The skin on the back of our drone is only 1.25 mm thick and has a service opening. I need something behind it that carries the cover's screws and also strengthens the skin under a small fin just aft.

Positions run aft from the cover's front edge and sideways from the centreline.
- Cover: 118 x 104 mm, corners 12 mm, flush and 1.4 mm thick. The opening is 0.4 mm larger all round.
- Cover screws, M3 x 8: at 46 and 100 mm, 47 mm to each side.
- Front screws of the fin, M3 x 10 through a 3 mm foot: at 146 mm, 16 mm to each side.
- A frame crosses the hull at 160 mm.
- The wing lies across the back, over the cover's front 33 mm and little more than 1 mm clear of it. Four bolts hold it.

Hands must still reach a tank stopper and a radio through the opening. The drone lands on its back, so the fin meets the ground first; its screws must not tear out of the skin. The cover comes off often. We build 60 drones a year.

Screws that are undone often need metal threads, and a 1.25 mm skin cannot hold them. The ledge gives them a seat and spreads their pull over a bonded area.

It is sintered from PA12, because it must follow the hull's curve and carry six bosses, and 60 a year justify no tool. It is about 3 mm thick and 124 mm wide, so it reaches 10 mm beyond the cover on each side. It starts 10 mm ahead of the cover.

Inside, it leaves a way through of 104 x 90 mm, or about 85 mm between the screw bosses. With the wing on, only 78 mm of the 104 is free, which is too tight for many hands, so the wing comes off first. The 7 mm lip all round is what the cover rests on. Six 9 mm bosses have 4 mm holes for melted-in M3 inserts.

Behind the opening it runs on to the frame as a doubler. The fin's front screws then pull on the ledge, the skin and the frame together.

CAD program (build123d, mm):

```python
"""Service ledge. It frames the service opening, and runs on to the rear frame as a doubler under the dorsal fin.

x runs aft from the wing's leading edge, so the cover's front edge is at x = 246. The drone lies on its back, with z up:
the ledge is at the bottom of the hull, and on_belly with half = -1 gives a place on the back.
"""

import math
from bisect import bisect
from functools import cache
from build123d import *

RIGHT, LEFT = SIDES = (-1, 1)
GLUE = 0.1
PLY = 6  # plate for the frames and the firewall
ADD, CUT, COMMON = Mode.ADD, Mode.SUBTRACT, Mode.INTERSECT
SHELL, WALL = 1.25, 1.4  # the formed halves, and the printed covers
BOND, RELIEF = 0.16, 0.3  # bond line at the hull's shoulders, and what it gains towards the middle of the flats, where a formed wall varies
SEAT = SHELL + BOND
PARTING = 234  # seam between the shell halves
LEAN = 0.03  # draft on each side of the seam
HULL = [  # x, half width, bottom, top, widest line, fullness above and below it
    (-616, 9, 255, 275, 265, 2, 2),
    (-602, 25, 241, 297, 261, 2, 2),
    (-570, 49, 219, 320, 248, 2.4, 2),
    (-530, 71, 194, 335, PARTING, 3.1, 2),
    (-420, 105, 148, 345, PARTING, 4.4, 2.2),
    (-330, 114, 135, 346, PARTING, 5, 2.5),
    (-265, 114, 137, 345, PARTING, 4.7, 2.8),
    (-205, 112, 145, 338, PARTING, 3.9, 3.5),
    (-155, 110, 152, 330, PARTING, 3.6, 4.6),
    (290, 110, 152, 330, PARTING, 3.6, 4.6),
    (450, 105, 152, 330, PARTING, 3.4, 4.6),
    (560, 100, 148, 326, PARTING, 3.2, 4.6),
    (665, 94, 145, 319, PARTING, 3, 4.8),
    (830, 85, 147, 302, PARTING, 2.7, 4.8),
]
CAP_SEAM = -514  # the nose is too pointed to form, so its cap is a piece of its own
TAIL_SEAM = 430
RING_AHEAD = 18
LEDGE_WALL = 3.2
REAR_FRAME_X = TAIL_SEAM - RING_AHEAD - PLY
SERVICE_FRONT, SERVICE_REAR, SERVICE_WIDTH, SERVICE_SCREW_XS = 246, 364, 104, (292, 346)  # reaches the tank's stopper and the radio
HATCH_CORNER = 12
HATCH_LAP = 7
DORSAL_SCREW_XS = (392, 439)
DORSAL_SCREW_Y = 16


def blend(rows, x):
    """The row at x, on smooth curves that pass through the given rows and never overshoot them."""
    k = min(max(bisect([row[0] for row in rows], x) - 1, 0), len(rows) - 2)
    step = rows[k + 1][0] - rows[k][0]
    t = (x - rows[k][0]) / step

    def rate(j, i):
        j = min(max(j, 0), len(rows) - 2)
        return (rows[j + 1][i] - rows[j][i]) / (rows[j + 1][0] - rows[j][0])

    def slope(j, i):
        before, after = rate(j - 1, i), rate(j, i)
        return step * 2 * before * after / (before + after) if before * after > 0 else 0

    return [(1 + 2 * t) * (1 - t) ** 2 * rows[k][i] + t * (1 - t) ** 2 * slope(k, i)
            + t * t * (3 - 2 * t) * rows[k + 1][i] + t * t * (t - 1) * slope(k + 1, i) for i in range(1, len(rows[0]))]


def steps(start, end, count):
    return [start + (end - start) * k / count for k in range(count + 1)]


def polar(radius, angle):
    return Vector(radius * math.cos(math.radians(angle)), radius * math.sin(math.radians(angle)))


def facing(point, normal, x=(1, 0, 0)):
    """A place at the point, with z along the normal and x as near to the given one as it can be."""
    normal, x = Vector(normal).normalized(), Vector(x)
    return Plane(point, x - normal * x.dot(normal), normal).location


@cache
def hull_row(x, inset):
    width, bottom, top, mid, above, below = blend(HULL, x)
    depth = [inset * math.hypot(1, b - a) for a, b in zip(blend(HULL, x - 0.5), blend(HULL, x + 0.5))]
    return width - depth[0], bottom + depth[1], top - depth[2], mid, above, below


def oval(angle, fullness):
    way = polar(1, angle)
    return way * (abs(way.X) ** fullness + abs(way.Y) ** fullness) ** (-1 / fullness)


def hull_point(x, angle, inset=0, relief=0):
    width, bottom, top, mid, above, below = hull_row(x, inset + relief * polar(1, 2 * angle).X ** 2)
    high, point = (top - mid, oval(angle, above)) if 0 <= angle <= 180 else (mid - bottom, oval(angle, below))
    return Vector(x, (width - LEAN * abs(high * point.Y)) * point.X, mid + high * point.Y)


def hull_arch(x, half, inset, relief):
    """The upper (1) or lower (-1) half of a section."""
    points = [hull_point(x, half * angle, inset, relief) for angle in steps(0, 180, 20)]
    pace = abs(points[1].Z - points[0].Z)
    return Edge.make_spline(points, [Vector(0, -LEAN, half) * pace, Vector(0, -LEAN, -half) * pace], parameters=list(range(21)), scale=False)


def hull_section(x, inset=0, half=0, past=0, relief=0):
    if not half:
        return Wire([hull_arch(x, 1, inset, relief), hull_arch(x, -1, inset, relief)])
    arch = hull_arch(x, half, inset, relief)
    skirt = [arch @ 1 + Vector(0, -LEAN, -half) * past, arch @ 0 + Vector(0, LEAN, -half) * past] if past else []
    return Wire([arch, *Wire.make_polygon([arch @ 1, *skirt, arch @ 0], close=False).edges()])


@cache
def hull(start, end, inset=0, half=0, past=0, relief=0):
    """The fuselage between two stations, less the inset all round; a half reaches past the seam."""
    if start < CAP_SEAM - 40:
        stations = [start + (end - start) * t ** 1.7 for t in steps(0, 1, 12)]
    elif hull_row(start, 0) == hull_row(end, 0):
        stations = [start, end]
    else:
        stations = steps(start, end, max(round((end - start) / (11 if end < 0 else 22)), 3))
    return Solid.make_loft([hull_section(x, inset, half, past, relief) for x in stations])


def on_hull(x, angle):
    """A place on the outside of the fuselage, with z pointing out."""
    around = hull_point(x, angle + 0.2) - hull_point(x, angle - 0.2)
    along = hull_point(x + 0.5, angle) - hull_point(x - 0.5, angle)
    return facing(hull_point(x, angle), around.cross(along))


def solve(falling, low, high):
    """Where a falling function passes zero."""
    for _ in range(30):
        middle = (low + high) / 2
        low, high = (middle, high) if falling(middle) > 0 else (low, middle)
    return low


def on_belly(x, y, half=1):
    return on_hull(x, half * solve(lambda angle: hull_point(x, half * angle).Y - y, 1, 179))


def peg(places, diameter, low, high, mode=CUT):
    """A hole or a boss along z of each place, in the part that is being built."""
    with Locations(*[place * Pos(0, 0, (low + high) / 2) for place in places]):
        Cylinder(diameter / 2, high - low, mode=mode)


def block(xs, ys, zs, mode=ADD):
    """A box between limits, in the part that is being built."""
    with Locations(tuple(sum(pair) / 2 for pair in (xs, ys, zs))):
        Box(*(abs(b - a) for a, b in (xs, ys, zs)), mode=mode)


SERVICE_SCREWS = [on_belly(x, side * (SERVICE_WIDTH / 2 - 5), -1) for x in SERVICE_SCREW_XS for side in SIDES]
DORSAL_HOLES = [on_belly(x, side * DORSAL_SCREW_Y, -1) for x in DORSAL_SCREW_XS for side in SIDES]


def service_outline(more=0):
    with BuildSketch() as sketch:
        with Locations(((SERVICE_FRONT + SERVICE_REAR) / 2, 0)):
            RectangleRounded(SERVICE_REAR - SERVICE_FRONT + 2 * more, SERVICE_WIDTH + 2 * more, HATCH_CORNER + more)
    return sketch.sketch


def raised(sketch, low=PARTING - 5, high=400):
    """An outline seen from above, as an upright prism."""
    return Solid.extrude(sketch.face().moved(Pos(0, 0, low)), (0, 0, high - low))


def lowered(sketch):
    return raised(sketch, 0, PARTING + 5)


start, end = SERVICE_FRONT - 10, REAR_FRAME_X - GLUE
with BuildPart() as part:
    add(hull(start, end, SEAT, -1, relief=RELIEF))
    add(hull(start - 1, end + 1, WALL + LEDGE_WALL, -1, 2), mode=CUT)
    block((start - 1, end + 1), (-SERVICE_WIDTH / 2 - 10, SERVICE_WIDTH / 2 + 10), (0, PARTING), COMMON)
    add(lowered(service_outline(-HATCH_LAP)), mode=CUT)
    peg(SERVICE_SCREWS + DORSAL_HOLES[:2], 9, -WALL - 7, -WALL - 0.4, ADD)
    peg(SERVICE_SCREWS + DORSAL_HOLES[:2], 4, -WALL - 8, 0)

result = part.part
```
